Hinge brackets on a motion platform hold each leg's joint between two upright cheeks. When a leg leans along the hinge line it pushes one cheek outward, and ribs behind that cheek must hold it up.

- The cheek is 25 mm thick and stands on a base plate, which runs on for 55 mm behind it.
- The hinge pin's axis is 85 mm above the base plate. Two ribs back each pin, with their middles 28 mm either side of its axis.
- The bush seat is 36 mm in diameter and is bored from the ribs' side after welding.
- Worst thrust: 31.5 kN on the cheek along the pin (a 50 kN leg leaning 39 degrees). About 182 mm of cheek width serves each pin.
- Cheek, ribs and base plate are welded together; a seam runs in the corner between cheek and plate.
- 96 a year.

A 25 mm cheek alone would flex most at its foot, where the 31.5 kN has its longest lever. The rib therefore needs depth there and little at the top, which makes it a triangle: 50 mm deep at the base, 90 mm high, just past the pin's axis. The base leaves 5 mm of plate for the weld at its toe.

Two ribs of 10 mm make the cheek's foot nearly seven times as stiff. The stress at their outer edge is about 87 MPa: 31,500 × 79 = 2.5 kN m, on a section of 1.6 million mm⁴, 56 mm from its neutral line. S355 carries that with room for harder knocks. At 10 mm thick, the pair also leaves 46 mm between them for the boring bar.

The shape is laser-cut. Toe and tip end in 6 mm lands instead of points that would burn away in welding, and the inner corner is cut back 6 mm to clear the cheek's seam.

CAD program (CadQuery, mm):

```python
"""Cheek rib."""

import cadquery as cq

RIB_T = 10
RIB_L = 50
RIB_H = 90
RIB_TIP = 6

result = (
    cq.Workplane("XY")
    .polyline([(RIB_TIP, 0), (RIB_L, 0), (RIB_L, RIB_TIP), (RIB_TIP, RIB_H), (0, RIB_H), (0, RIB_TIP)])
    .close()
    .extrude(RIB_T)
)
```
